A fan's oil motor and its spindle face each other in front of the air inlet, with a coupling between them. This part joins the two and encloses the coupling. Everything is on the fan's axis.

- Two stainless end rings, 169.6 mm across and 10 mm thick, with outer faces 175 mm apart. They carry motor and spindle, and are faced and bored in line once they are fixed in this part.
- Three 8 mm arms and nine 5 mm guard spokes hold it from outside.
- The coupling, 66 mm across, turns at 2,600 rpm. Spray and fingers must stay out.
- The fan's hub behind it is 250 mm across; the air round that must not be blocked.
- Torque up to 36 N m; shocks of 3 g. 30 a year.

A closed tube does all three jobs: it joins the rings, takes the torque and covers the coupling. I roll it from 4 mm 304 sheet, 178 mm outside, and weld the seam. The usual stainless tubes next to that size are 168.3 and 219.1 mm, and a bought tube this wide may be out by 1 mm across, more than the rings' play.

The bore of 170 mm leaves the end rings 0.2 mm all round, close enough to weld. To keep it so, the rolled sheet is clamped round the rings while its seam is welded, and the seam lies between two spokes. The outside stays well within the hub's 250 mm, so the tube stands in the hub's shadow and takes no air from the fan.

Torque hardly loads it: 36,000 / (2π × 87² × 4) is 0.2 MPa. The wall is there to give the arms and spokes sound metal to be welded to.

It is 173 mm long, 2 mm less than the span of the rings. They stand 1 mm proud at each end, so the facing cut touches only them and the sheet's cut edges need no finishing. There are no openings, so spray has no way in through the wall.

CAD program (CadQuery, mm):

```python
"""Shroud. z runs along the fan's axis from the motor to the fan; its zero lies 125 mm beyond the outer face of the spindle's end ring."""

import cadquery as cq

SHROUD_R = 89
SHROUD_WALL = 4
SHROUD_U = (-300, -125)

z0, z1 = SHROUD_U[0] + 1, SHROUD_U[1] - 1  # the rings stand proud of it

shroud = (
    cq.Workplane("XY", origin=(0, 0, z0))
    .circle(SHROUD_R)
    .circle(SHROUD_R - SHROUD_WALL)
    .extrude(z1 - z0)
)

result = shroud
```
